We need a lid for the switch box on top of a vacuum pump's motor. The box holds 230 V wiring, a fuse and two capacitors. Service people open it for these; otherwise it stays shut, and spilt oil or water should run off outside it.

The box is die-cast aluminium and earthed, and the lid must be earthed through it. Take the middle of the box's upper rim as zero. There the box measures 184 × 131 mm outside, with 6 mm corner radii, and its walls lean inward by 1.5° going down. Four M4 threads, 7.2 mm deep, come up flush with the rim at ±85.5 mm along the box and ±60 mm across. On one long side the frame of a switch stands out from the wall, with its upper edge 9 mm below the rim. The wiring stays below the rim.

Somebody may lean on the lid; allow 100 N in the middle. The pump runs all day at 7 to 40 °C, and 3,000 are built a year.

To shed spills, the lid laps over the box like that of a tin. Its skirt reaches 6 mm below the rim, which leaves 3 mm above the switch's frame. Its lower edge passes the box's rim with 1.5 mm to spare on each side, so the lid goes on easily.

The lid needs that room to sit down fully. With only 0.8 mm to spare, the 0.8 mm radius between skirt and roof would meet the sharp upper edge of the box and hold the lid 0.1 mm off the rim, or 0.3 mm where the play at the screws lets it sit to one side. I therefore make the lid 191 × 138 mm outside. The radius then begins 0.33 mm beyond the box's edge, and the screws let the lid shift by only 0.27 mm, so it clears the edge.

I die cast it in aluminium A380. Skirt, rounded corners and screw holes then come out of one die, and no cutting follows. For this the skirt has 3° of draft outside and 4° inside, and each hole narrows from 5.1 to 4.5 mm, which still passes an M4 screw.

The roof is 2.5 mm thick and the skirt about 2 mm, even enough to fill and cool well. The box is about 126 mm wide inside. As a strip of that width and span, the roof sees 100 × 126 ÷ 4 = 3,150 N·mm, or 24 MPa, when someone leans on it.

Metal also lets the box earth the lid. The seats at the four screws stay free of paint for that.

CAD program (OpenSCAD, mm):

```openscad
// Box lid. It lies on its top, with its rim at z = 0.

$fn = 96;
eps = 0.01;

CLEAR_M4 = 4.5;

BOX_R = 6;
BOX_WALL = 2.5;
LID_SIZE = [191, 138, 8.5];  // wide enough for the radius inside to clear the box's edge
LID_SCREWS = [for (i = [-1, 1], j = [-1, 1]) [i * 85.5, j * 60]];
SCREW_DRAFT = 6.5;

// A drafted block, widest at z = 0, that reaches down by size[2].
// Its walls carry on up to z = above.
module tray(size, radius, draft, edge, above = 0) {
    steps = 16;
    arc_z = edge - size[2];
    arc_x = radius + arc_z * tan(draft) - edge / cos(draft);

    hull()
        for (i = [-1, 1], j = [-1, 1])
            translate([i * (size[0] / 2 - radius), j * (size[1] / 2 - radius), 0])
                rotate_extrude()
                    polygon(concat(
                        [[0, -size[2]], [0, above], [radius + above * tan(draft), above]],
                        [for (k = [0 : steps])
                            let (a = draft + (90 - draft) * k / steps)
                            [arc_x + edge * cos(a), arc_z - edge * sin(a)]]
                    ));
}

module lid_room() {
    tray(LID_SIZE - BOX_WALL * [1.6, 1.6, 1], BOX_R + 0.5, 4, 0.8, above = eps);
}

module screw_hole() {
    r = CLEAR_M4 / 2 + 0.3;
    translate([0, 0, -eps])
        cylinder(
            h = BOX_WALL + 2 * eps,
            r1 = r + eps * tan(SCREW_DRAFT),
            r2 = r - (BOX_WALL + eps) * tan(SCREW_DRAFT)
        );
}

module lid() {
    difference() {
        tray(LID_SIZE, BOX_R + 2.5, 3, 2);
        lid_room();
        for (p = LID_SCREWS)
            translate([p[0], p[1], -LID_SIZE[2]])
                screw_hole();
    }
}

lid();
```
